This panel closes the front of a benchtop instrument. During assembly it is put over the chamber's nose and hinge fingers from the front, and is then slid down between two corner posts together with the chamber. Take the case's centre line and the base's upper face as datum, x to the right and z up. The posts' slots are 2.5 mm wide with floors at x ±226; base and top, 180 apart, each have a groove 3 deep. Through the panel pass a chamber nose of 150 diameter at (−126, 90), two hinge fingers 10 wide and 9.5 high at (−208, 26) and (−208, 154), and a door pin of 4 at (−66, 22) whose tip sways 0.7 to the right. A screen bezel's spigot, 176 × 116, sits at (98, 91). None of the moving or vacuum parts may touch the panel, and no finger may reach the switch behind the pin's hole. It carries the screen, in a dry laboratory. Two magnets in the door, 16 across, at (−59, 34) and (−59, 146), hold the door shut by pulling on the panel with about 18 N together. Their faces then stand up to 1.4 in front of it, and 0.5 once the vacuum has squeezed the door's seal. There is mains in the case, so the panel is earthed by a wire to a stud M4 × 12, welded to its inner face at (209, 117). We need 120 a year.

A flat sheet in slots needs no bends and no screws, so the panel is laser-cut from 2 mm DC01 and powder coated. It measures 451 × 185.3. That leaves 0.5 at each side and 0.7 in height, room for the coating and for posts sawn slightly short.

The panel can therefore shift, and the openings allow for it. They stand 0.8 clear of nose, fingers and pin. Both plays at once would make 0.86, but the panel's weight keeps it down in the base's groove, so it shifts only 0.5 sideways and 0.3 remains. The nose's opening is 151.6 across. The pin's hole is 6.3 and sits 0.35 to the right, in the middle of the sway; a finger does not enter it. The screen's opening is 176.6 × 116.6, only 0.3 larger all round than the spigot, because the bezel moves with the panel. A web of 60 remains between the two large openings, and at least 16 above and below the round one.

The sheet must be magnetic steel, since aluminium would not hold the door's magnets. The slots let it come 0.25 forward, half of the magnets' smallest gap. The coating insulates it from posts and base, so the earth stud, which the model leaves out, is welded on before coating, and its thread and collar are masked.

The model, in CadQuery:

```python
"""Front panel."""

import cadquery as cq

SIDES = (-1, 1)
CASE = 500
PLATE_T = 12
FOOT_H, POST_H = 26, 180
DECK = FOOT_H + PLATE_T
POST = 30
PANEL_T = 2
SLOT_DEEP = 6
PLATE_GROOVE = 3
PANEL_PLAY = 0.5
PANEL_W = CASE - 2 * (POST - SLOT_DEEP + PANEL_PLAY)
PANEL_RISE = 0.7  # saw, laser and powder take up to 0.64 of it
PANEL_H = POST_H + 2 * PLATE_GROOVE - PANEL_RISE
PANEL_GAP = 0.8  # round the chamber's nose, the hinge's fingers and the door's pin
PANEL_Z = DECK - PLATE_GROOVE
SCREEN_X, SCREEN_Z = 98, 129
BEZEL_W = 184
BEZEL_H = 124
BEZEL_R = 8
BEZEL_LAP = 4
CHAMBER_X, CHAMBER_Z = -126, DECK + POST_H / 2
RIM_D = 150
HINGE_OFF = 82
HINGE_UP = 64
FINGER_H = 9.5
YOKE_T = 10
DOOR_SWITCH_AT = (60, -68)
DOOR_PIN_D = 4
DOOR_PIN_SWAY = 0.7


def panel_blank():
    """Panels lie with the outer face on z = 0; y is the height over the bench."""
    return (
        cq.Workplane("XY")
        .moveTo(0, PANEL_Z + PANEL_H / 2)
        .rect(PANEL_W, PANEL_H)
        .extrude(-PANEL_T)
    )


screen = (
    cq.Sketch()
    .rect(BEZEL_W - 2 * BEZEL_LAP + 0.6, BEZEL_H - 2 * BEZEL_LAP + 0.6)
    .vertices()
    .fillet(BEZEL_R - BEZEL_LAP)
    .reset()
)

panel = (
    panel_blank()
    .pushPoints([(CHAMBER_X, CHAMBER_Z)])
    .circle(RIM_D / 2 + PANEL_GAP)
    .cutBlind(-PANEL_T)
    .pushPoints([(CHAMBER_X - HINGE_OFF, CHAMBER_Z + s * HINGE_UP) for s in SIDES])
    .rect(YOKE_T + 2 * PANEL_GAP, FINGER_H + 2 * PANEL_GAP)
    .cutBlind(-PANEL_T)
    .pushPoints([(CHAMBER_X + DOOR_SWITCH_AT[0] + DOOR_PIN_SWAY / 2, CHAMBER_Z + DOOR_SWITCH_AT[1])])
    .circle((DOOR_PIN_D + DOOR_PIN_SWAY) / 2 + PANEL_GAP)  # for the door's pin
    .cutBlind(-PANEL_T)
    .pushPoints([(SCREEN_X, SCREEN_Z)])
    .placeSketch(screen)
    .cutBlind(-PANEL_T)
)

result = panel
```
